- Job: hold the glass beaker of a one-litre French press, carry it by a handle, and keep hand and table off the hot glass.
- Beaker (datum: its base): 98 mm outside, within 0.5 mm; 185 mm high; lower edge rounded 6 mm. Its spout starts 162 mm up, opposite the handle.
- The coffee must stay visible.
- The beaker goes in from above and comes out by hand, without tools. Tilted to 110°, it pulls 1.8 N and must stay in, hot, wet and after years of use.
- The handle carries 45 N and reaches no more than 90 mm from the beaker's axis. The foot is at most 125 mm wide.
- Water at 96 °C in the glass; dishwasher.
- 500,000 a year, from a mould with at most two side actions.

The glass varies by 0.5 mm and must come out by hand, so the grip has to be springy. I mould cup, four uprights, band and handle as one piece in PP, which bears the heat and the dishwasher.

Each upright is a leaf spring, 14 mm wide, with two ribs behind it. The ribs stand 0.2 mm inside the glass's radius at the mouth and 1.45 mm inside at their lower ends, 6 mm above the cup. A small glass and hot PP take about 0.55 mm of this. The remaining hold is to be tested on aged cages. A 28 mm hole in the floor lets a thumb push the beaker out.

The band ends 162 mm above the beaker's base, just under the spout. The strap handle is 24 x 4.5 mm; 45 N shared by two 27 mm arms gives about 9 MPa.

Two side splits form windows and handle. Lugs from below shape the ribs' ends, and their openings drain the floor.

CAD program (CadQuery, mm):

```python
"""Cage. z = 0 is the underside of the foot; the beaker's base stands at z = 12."""

import math
import cadquery as cq

FOOT_D = 111.3
LENGTH = 136.7
DRAFT = 0.5  # degrees of taper on moulded faces
SLOPE = math.tan(math.radians(DRAFT))
BORE = 95
GLASS_WALL = 1.5
GLASS_R = BORE / 2 + GLASS_WALL
CAGE_D, CAGE_H, CUP_H, BAND_H, UPRIGHT_W = 104, 174, 47, 14.5, 14
FOOT_H, FOOT_R, FOOT_BLEND, CAGE_EDGE, WINDOW_R, WINDOW_EDGE = 6.5, 3, 0.6, 0.8, 0.6, 0.4
HANDLE_W, HANDLE_T, HANDLE_R, HANDLE_EDGE, HANDLE_DROP, HANDLE_BLEND = 24, 4.5, 15, 1.8, 0.5, 1.5
FLOOR_Z, CAGE_T, SEAT_PLAY, BORE_DRAFT = 12, 2.5, 0.7, 1  # the play leaves room for the cup to draw in between the uprights
RIB_W, RIB_PITCH, RIB_Z, RIB_GRIP = 2.5, 9, 53, 1.45  # the ribs end above the cup, where the uprights spring out so far
BACK_W, BACK_T, BACK_DRAFT = 26, 3.3, 1.2  # in cup and band, the uprights' backs reach past the windows' corners; they are thickest at the ribs' ends
RIB_DRAFT = 0.6  # degrees on the ribs' crests, which only just touch the glass at the cage's mouth
PUSH_D = 28  # a thumb pushes the beaker out through this hole in the floor
DRAIN_R, SHUT_OFF = 40, 3  # where the floor's drains begin, and the degrees of taper on their sides
HANDLE_X, HANDLE_Z = LENGTH - FOOT_D / 2, CUP_H - HANDLE_DROP - HANDLE_T
BAND_Z = CAGE_H - BAND_H
SEAT_R = GLASS_R + SEAT_PLAY
CUP_R = SEAT_R + (CUP_H - FLOOR_Z) * math.tan(math.radians(BORE_DRAFT))
BORE_LINE = [(SEAT_R, FLOOR_Z), (CUP_R, CUP_H), (CUP_R, BAND_Z), (CUP_R + BAND_H * SLOPE, CAGE_H)]
ROOT_R, HANDLE_ROOT = CUP_R + 0.5, CUP_R + 0.2


def outer_edges(body, tool, radius):
    """The edges that the tool's cut has left outside that radius."""

    def is_cut(edge):
        middle = cq.Vertex.makeVertex(*edge.positionAt(0.5).toTuple())
        return tool.val().distance(middle) < 1e-3

    return body.edges().filter(
        lambda edge: all(math.hypot(end.X, end.Y) > radius for end in edge.Vertices()) and is_cut(edge)
    )


def cage_windows():
    """Four windows, drafted toward the two side splits; the far uprights mirror the near ones"""
    width, height, slack = CAGE_D / 2, BAND_Z - CUP_H, CAGE_D / 2 * SLOPE
    return (
        cq.Workplane("XZ", origin=(0, UPRIGHT_W / 2 + width, CUP_H + height / 2))
        .rarray(width + UPRIGHT_W + 2 * slack, 1, 2, 1)
        .rect(width + 2 * slack, height)
        .extrude(width, taper=DRAFT)
        .edges()
        .fillet(WINDOW_R)
        .mirror("XZ", union=True)
    )


def cage_reliefs():
    """Under each pair of ribs, a relief opens down through the floor, which it drains."""
    width, spread = BACK_W + 2 * (CAGE_H - RIB_Z) * SLOPE, RIB_Z * math.tan(math.radians(SHUT_OFF))
    drains = (
        cq.Workplane("XY")
        .polarArray(1.5 * DRAIN_R, 0, 360, 4)
        .rect(DRAIN_R, width + 2 * spread)
        .extrude(RIB_Z + 1, taper=SHUT_OFF)
    )
    return (
        cq.Workplane("XZ")
        .polyline([(0, 0), (CUP_R + RIB_Z * SLOPE, 0), (CUP_R, RIB_Z), (0, RIB_Z)])
        .close()
        .revolve()
        .intersect(drains)
    )


def cage_ribs(width, count, radius, end, draft=DRAFT):
    """Ribs behind each upright, from that radius at RIB_Z up or down to their end, with the mould's draft."""
    rise = abs(end - RIB_Z)
    tip, root = width / 2, width / 2 + rise * SLOPE
    side = (
        cq.Sketch()
        .rarray(RIB_PITCH, 1, count, 1)
        .polygon([(-tip, end), (tip, end), (root, RIB_Z), (-root, RIB_Z), (-tip, end)])
        .reset()
    )
    bars = (
        cq.Workplane("YZ").placeSketch(side).extrude(FOOT_D / 2, both=True)
        .union(cq.Workplane("XZ").placeSketch(side).extrude(FOOT_D / 2, both=True))
    )
    return (
        cq.Workplane("XZ")
        .polyline([(radius, RIB_Z), (ROOT_R, RIB_Z), (ROOT_R, end), (radius + rise * math.tan(math.radians(draft)), end)])
        .close()
        .revolve()
        .intersect(bars)
    )


foot, outer, under = FOOT_D / 2, CAGE_D / 2, FLOOR_Z - CAGE_T

# Wall, floor and the hollow, rounded foot
hollow = [(PUSH_D / 2, under), (outer - CAGE_T, under), (outer - CAGE_T / 2, FOOT_H - CAGE_T / 2), (foot - CAGE_T - 0.2, FOOT_H - FOOT_R), (foot - CAGE_T, 0)]
spare = [(outer, CAGE_H + HANDLE_T), (BORE_LINE[-1][0], CAGE_H + HANDLE_T)]
wall = cq.Sketch().polygon(
    [*hollow, (foot, 0), (foot, FOOT_H), (outer, FOOT_H), *spare, *BORE_LINE[::-1], (PUSH_D / 2, FLOOR_Z), hollow[0]]
)
for point, radius in [
    ((foot, FOOT_H), FOOT_R),
    ((outer, FOOT_H), FOOT_BLEND),
    ((foot, 0), CAGE_EDGE),
    (BORE_LINE[0], CAGE_EDGE),
    (hollow[0], CAGE_EDGE),
    (hollow[1], CAGE_EDGE),
]:
    wall = wall.vertices(cq.selectors.NearestToPointSelector(point)).fillet(radius).reset()
cage = cq.Workplane("XZ").placeSketch(wall).revolve()

# Handle: a strap with rounded edges, thickest along its parting line and blended into band and cup
top, bottom, back = CAGE_H - HANDLE_DROP - HANDLE_T / 2, HANDLE_Z + HANDLE_T / 2, HANDLE_X - HANDLE_T / 2
half, edge = HANDLE_W / 2, HANDLE_T / 2 - HANDLE_W * SLOPE
bend = HANDLE_R - HANDLE_T / 2
path = (
    cq.Workplane("XZ")
    .moveTo(HANDLE_ROOT, top)
    .lineTo(back - bend, top)
    .tangentArcPoint((bend, -bend))
    .lineTo(back, bottom + bend)
    .tangentArcPoint((-bend, -bend))
    .lineTo(HANDLE_ROOT, bottom)
    .wire()
)
strap = (
    cq.Sketch()
    .polygon([(0, HANDLE_T / 2), (-half, edge), (-half, -edge), (0, -HANDLE_T / 2), (half, -edge), (half, edge), (0, HANDLE_T / 2)])
    .vertices("<X or >X")
    .fillet(HANDLE_EDGE)
    .reset()
)
handle = cq.Workplane("YZ", origin=(HANDLE_ROOT, 0, top)).placeSketch(strap).sweep(path)
upper_root, lower_root = [
    cq.selectors.BoxSelector((HANDLE_ROOT, -HANDLE_W, z - HANDLE_T / 2), (foot, HANDLE_W, z + HANDLE_T / 2))
    for z in (top, bottom)
]
cage = cage.union(handle).edges(upper_root + lower_root).fillet(HANDLE_BLEND)
cage = cage.cut(
    cq.Workplane("XY", origin=(0, 0, CAGE_H)).box(2 * LENGTH, 2 * LENGTH, LENGTH, centered=(True, True, False))
)
cage = cage.faces(">Z").wires(cq.selectors.LengthNthSelector(-1)).edges().fillet(CAGE_EDGE)

windows = cage_windows()
cage = cage.cut(windows)
cage = outer_edges(cage, windows, outer - CAGE_EDGE).fillet(WINDOW_EDGE)
cage = cage.cut(cage_reliefs())

# Each upright is a leaf spring, thickest where it grips; its two ribs lead the beaker in, hold it and keep the wall off the hot glass
for end, draft in (FLOOR_Z, BACK_DRAFT), (CAGE_H - CAGE_EDGE, DRAFT):
    cage = cage.union(cage_ribs(BACK_W, 1, outer - BACK_T, end, draft).cut(windows))
cage = cage.union(cage_ribs(RIB_W, 2, GLASS_R - RIB_GRIP, CAGE_H - CAGE_EDGE, RIB_DRAFT))

result = cage
```
